Two of these blades, one fixed below and one coming down from above, cut the insulation of four cable cores at once and then draw it off, without nicking conductors of just under 0.6 mm. Taking the middle of the cutting edge as datum, the 1.0 mm cores lie at 1 and 3 mm to each side, and the M3 fixing screws stand 7 mm to each side and 14 mm back from the edge; the blades' flat faces pass with a gap of 0.05 mm, and a stop lets the edges overlap by 0.8 mm. The screws are tightened while the blades are closed on four 0.6 mm gauge wires in a fixture. Cores arrive sideways, 0.8 mm above the lower edge and sometimes drooping; closing force is at most 346 N and stripping pull 132 N, and the yearly need is 240.

The edge has to stay sharp, so the blade is O1 tool steel: laser cut from 1.5 mm ground flat stock, hardened, then ground to a 30° bevel. The other face stays flat for the 0.05 mm passing gap.

Four notches lie at the cores' places. Each is 0.7 mm deep and narrows from 1.4 to 0.4 mm, which centres the core. With an overlap of 0.8 mm, two blades leave openings 2 x 0.7 - 0.8 = 0.6 mm high. These spare the conductor and cut the insulation round it. The 3.4 mm holes let each blade shift by 0.2 mm any way on its M3 screws, which could close the openings to 0.6 - 2 x 0.2 = 0.2 mm, so the notches must be lined up on the gauge wires whenever a blade is fitted.

The blade is 24 mm wide and 20 mm high. From 6 mm outward its edge slopes back by 3.5 mm, so a drooping core rides up instead of catching on a corner.

If one blade took the whole pull, the line through its 3.4 mm holes would see 132 x 14 / 6.45 = 287 MPa, low for hardened tool steel. Both blades are the same part, facing each other.

The part in build123d (millimetres):

```python
"""Strip blade."""

from functools import cache
from math import radians, tan
from build123d import *

UP = (0, 0, 1)
RIGHT = (1, 0, 0)
CUT = Mode.SUBTRACT
CLEARANCE = {3: 3.4, 4: 4.5, 5: 5.5, 6: 6.6, 8: 9, 10: 11, 12: 13.5}


def sketch(corners, plane=Plane.XY):
    """A closed outline through (u, v) or (u, v, radius) corners."""
    with BuildSketch() as outline:
        Polygon(*[c[:2] for c in corners], align=None)
        for u, v, radius in [c for c in corners if len(c) > 2 and c[2]]:
            fillet(outline.vertices().sort_by_distance((u, v, 0))[0], radius)
    return plane * outline.sketch


def along_x(corners, x0, x1, mode=Mode.ADD):
    extrude(sketch(corners, Plane.YZ.offset(x0)), x1 - x0, dir=RIGHT, mode=mode)


def along_z(corners, z0, z1, mode=Mode.ADD):
    extrude(sketch(corners, Plane.XY.offset(z0)), z1 - z0, dir=UP, mode=mode)


CORE_PITCH = 2
CORES = [CORE_PITCH * (k - 1.5) for k in range(4)]
BLADE_T = 1.5
BLADE_HALF = 12
BLADE_HEIGHT = 20
BLADE_HOLES = [(-7, 14), (7, 14)]
BEVEL = 30


def blade():
    """The edge lies along x; the flat face, on which it shears, is z = 0."""
    along_x([(0, 0), (BLADE_HEIGHT, 0), (BLADE_HEIGHT, BLADE_T), (BLADE_T / tan(radians(BEVEL)), BLADE_T)], -BLADE_HALF, BLADE_HALF)
    for side in (-1, 1):  # shoulders, up which the cores ride
        along_z([(side * 6, 0), (side * BLADE_HALF, 0), (side * BLADE_HALF, 3.5)], 0, BLADE_T, CUT)
    with Locations(*BLADE_HOLES):
        Hole(CLEARANCE[3] / 2)


@cache
def make_strip_blade():
    """A pair closes to four openings of 0.6, which spare the conductors."""
    with BuildPart() as knife:
        blade()
        for x in CORES:
            along_z([(x - 0.7, 0), (x + 0.7, 0), (x + 0.2, 0.7), (x - 0.2, 0.7)], 0, BLADE_T, CUT)
    return knife.part


result = make_strip_blade()
```
